In a normally closed gas valve, a plunger hangs on two flat springs and presses a soft tip on a nozzle. This part joins tip, springs and plunger.

- Datum: the tip's sealing face, looking down. The tip is FFKM, 4 mm across at that face, and must never work loose.
- The lower spring's underside lies 3.3 mm above the datum, over a shim picked from 0.1 to 0.5 mm, nominally 0.3 mm.
- Above the shim come a 0.3 mm spring, an 8 mm spacer and another 0.3 mm spring, all with 4 mm bores. They must be centred and clamped.
- The plunger then has a 4 mm bore, 1.2 mm deep, and M3 thread to 7 mm.
- A 17.4 mm bore surrounds the tip end.
- Closing load at 45 bar proof: 16 N.
- It sits in silicon tetrachloride and is assembled by hand.
- 3,000 a year.

Tip, springs and plunger have to line up on this part, so it is turned from 316L with all its diameters about one axis, then electropolished for the gas.

A 3.95 mm spigot runs through shim, springs and spacer, which add up to 8.9 mm. The spigot is 9.6 mm long, so its last 0.7 mm enters the plunger's bore and centres that too. With the thinnest shim it enters 0.9 mm, still short of the 1.2 mm floor, so the stack always clamps. An M3 stud with a relief at its root pulls it together.

The head is 3 mm thick, which with the nominal shim puts the lower spring at 3.3 mm. Its hexagon, 7 mm across flats, takes a spanner.

The tip is moulded into a pocket that opens at 4 mm and widens to 5 mm behind a 0.8 mm lip, which locks the rubber in. A 1.3 mm floor takes the closing load.

The model, in FreeCAD:

```python
"""Tip holder."""

import math
import FreeCAD as App
import Part
from FreeCAD import Vector

M3 = (3, 0.5, 2.5)
TIP_D = 4
TIP_T = 1.7
TIP_KEY_D, TIP_KEY_T = 5, 0.9  # undercut that locks the rubber in
HOLDER_AF, HOLDER_CORNER, HOLDER_HEAD, HOLDER_STUD = 7, 7.9, 3, 5
SPIGOT_D = 3.95
SPIGOT_L = 9.6


def half_section(points):
    """The face that a turned piece is revolved from: (radius, z) corners."""
    corners = [Vector(0, r, z) for r, z in points]
    return Part.Face(Part.makePolygon(corners + corners[:1]))


def hexagon(af):
    """An endless hexagon prism, corners on x."""
    radius = af / 2 / math.cos(math.radians(30))
    corners = [Vector(radius * math.cos(math.radians(60 * i)), radius * math.sin(math.radians(60 * i)), -50) for i in range(6)]
    return Part.Face(Part.makePolygon(corners + corners[:1])).extrude(Vector(0, 0, 100))


def stud(thread, start, end, relief):
    """Corners of a male thread, from its shoulder at start to its end: relief, crest, chamfer."""
    way, crest, root = math.copysign(1, end - start), thread[0] / 2, round(thread[0] / 2 - 0.7 * thread[1], 2)
    return [(root, start), (root, start + way * relief), (crest, start + way * (relief + crest - root)), (crest, end - way * (crest - root)), (root, end)]


SPIGOT_END = HOLDER_HEAD + SPIGOT_L
HOLDER_L = SPIGOT_END + HOLDER_STUD
TIP_HOLDER = [(HOLDER_AF / 2, 0), (HOLDER_CORNER / 2, 0.3), (HOLDER_CORNER / 2, HOLDER_HEAD - 0.3), (HOLDER_AF / 2, HOLDER_HEAD), (SPIGOT_D / 2, HOLDER_HEAD),
              (SPIGOT_D / 2, SPIGOT_END), *stud(M3, SPIGOT_END, HOLDER_L, 0.9)]


def make_valve_tip():
    tip = Part.makeCylinder(TIP_D / 2, TIP_T)
    key = Part.makeCylinder(TIP_KEY_D / 2, TIP_KEY_T, Vector(0, 0, TIP_T - TIP_KEY_T))
    return tip.fuse(key).removeSplitter()


holder = half_section([(0, 0), *TIP_HOLDER, (0, HOLDER_L)]).revolve(Vector(0, 0, 0), Vector(0, 0, 1), 360)
holder = holder.common(hexagon(HOLDER_AF))
holder = holder.cut(make_valve_tip())

result = holder
Part.show(result)
```
